- The way into a sealed refrigerant circuit for leak test, evacuation and charging. Afterwards it must be shut for good.
- Datum: mouth of a copper stub that points left from the compressor; bore 6.45 mm, 16 mm deep, torch-brazed.
- The side panel's inside is 26.8 mm to the left of the mouth, and is off during charging.
- The way forward along the compressor is free for 200 mm. An insulated pipe passes 26.8 mm above the stub's axis.
- The charging coupler grips round 6.35 mm tube and needs 30 mm of it. The closing tool's jaws are 8 mm wide.
- R134a, 10.3 bar design pressure; 2,000 a year.

Straight out, the tube would meet the side panel before it gave the coupler its length. It therefore turns forward with one 12.7 mm bend, its axis 17 mm out from the stub's mouth, and runs along the compressor where the open side gives access.

It is copper, 6.35 mm outside with a 0.7 mm wall: it fits coupler and stub, brazes readily and can be squeezed flat. It enters the stub by 6 mm.

It is brazed in with its end open. After charging, the jaws flatten 8 mm of it to about two wall thicknesses, 1.45 mm, with a 7 mm transition on each side. The last 35 mm is still round then, so the coupler holds the charge while the tube is pinched. The jaws stay closed on the pinch while the coupler comes off and the mouth is brazed over as a second closure. Filler doesn't bridge the 4.95 mm bore of a round mouth, so a second tool first flattens the last 8 mm of the tube to the same 1.45 mm, with the same 7 mm transition. That leaves the filler only a slit to close.

The model, in CadQuery:

```python
"""Charging tube. It is brazed in open, and its tail takes the coupler for leak test, evacuation and charge. Then it is pinched shut behind the coupler, and its mouth is flattened and brazed over.
The origin is the tube's inner end, on the stub's axis and 6 mm inside the stub's mouth; -X points left, -Y forward and Z up."""

import math
import cadquery as cq

SOCKET = 6  # depth of a brazed joint
TUBE_PITCH = 25.4
PIPE_D = 6.35
PIPE_WALL = 0.7
PIPE_R = TUBE_PITCH / 2
PINCH_L, PINCH_RUN, PINCH_TAIL = 8, 7, 35
POT_Y = 20
STUB_X = 70
STUB_Y = 72
PIPE_X = 87
CHARGING_Y = -52


def charging_blank():
    path = (
        cq.Workplane("XY")
        .lineTo(end_x + PIPE_R, 0)
        .tangentArcPoint((-PIPE_R, -PIPE_R))
        .lineTo(end_x, end_y)
    )
    return cq.Workplane("ZY").circle(PIPE_D / 2).circle(PIPE_D / 2 - PIPE_WALL).sweep(path)


def pinch_run(wall):
    """The run from the flat to the round, inset by a wall."""
    thick, d = 2 * (PIPE_WALL - wall) + 0.05, PIPE_D - 2 * wall
    return (
        cq.Workplane("XY")
        .workplane(offset=PINCH_L / 2)
        .slot2D(flat + thick, thick)
        .workplane(offset=PINCH_RUN)
        .slot2D(0.05 + d, d)
        .loft()
    )


def flattened(length):
    """A flat of that length, and the run from it to the round."""
    return (
        pinch_run(0)
        .cut(pinch_run(PIPE_WALL))
        .union(cq.Workplane("XY").workplane(offset=PINCH_L / 2 - length).slot2D(flat + thick, thick).extrude(length))
    )


end_x, end_y = STUB_X - SOCKET - PIPE_X, CHARGING_Y - POT_Y - STUB_Y
flat = math.pi * (PIPE_D - PIPE_WALL) / 2 - PIPE_WALL
middle, reach = (end_x, end_y + PINCH_TAIL + PINCH_RUN + PINCH_L / 2, 0), PINCH_L / 2 + PINCH_RUN

thick = 2 * PIPE_WALL + 0.05
pinch = (
    flattened(PINCH_L / 2)
    .mirror("XY", union=True)
    .rotate((0, 0, 0), (1, 0, 0), 90)
    .translate(middle)
)
# The mouth is flattened once the coupler is off, and is drawn shut, as the filler leaves it
mouth = flattened(PINCH_L).rotate((0, 0, 0), (1, 0, 0), -90).translate((end_x, end_y + PINCH_L / 2, 0))

gap = cq.Workplane("XZ", origin=middle).circle(PIPE_D).extrude(reach, both=True)
mouth_gap = cq.Workplane("XZ", origin=(end_x, end_y, 0)).circle(PIPE_D).extrude(PINCH_L + PINCH_RUN, both=True)
charging = charging_blank().cut(gap).cut(mouth_gap).union(pinch).union(mouth)

result = charging
```
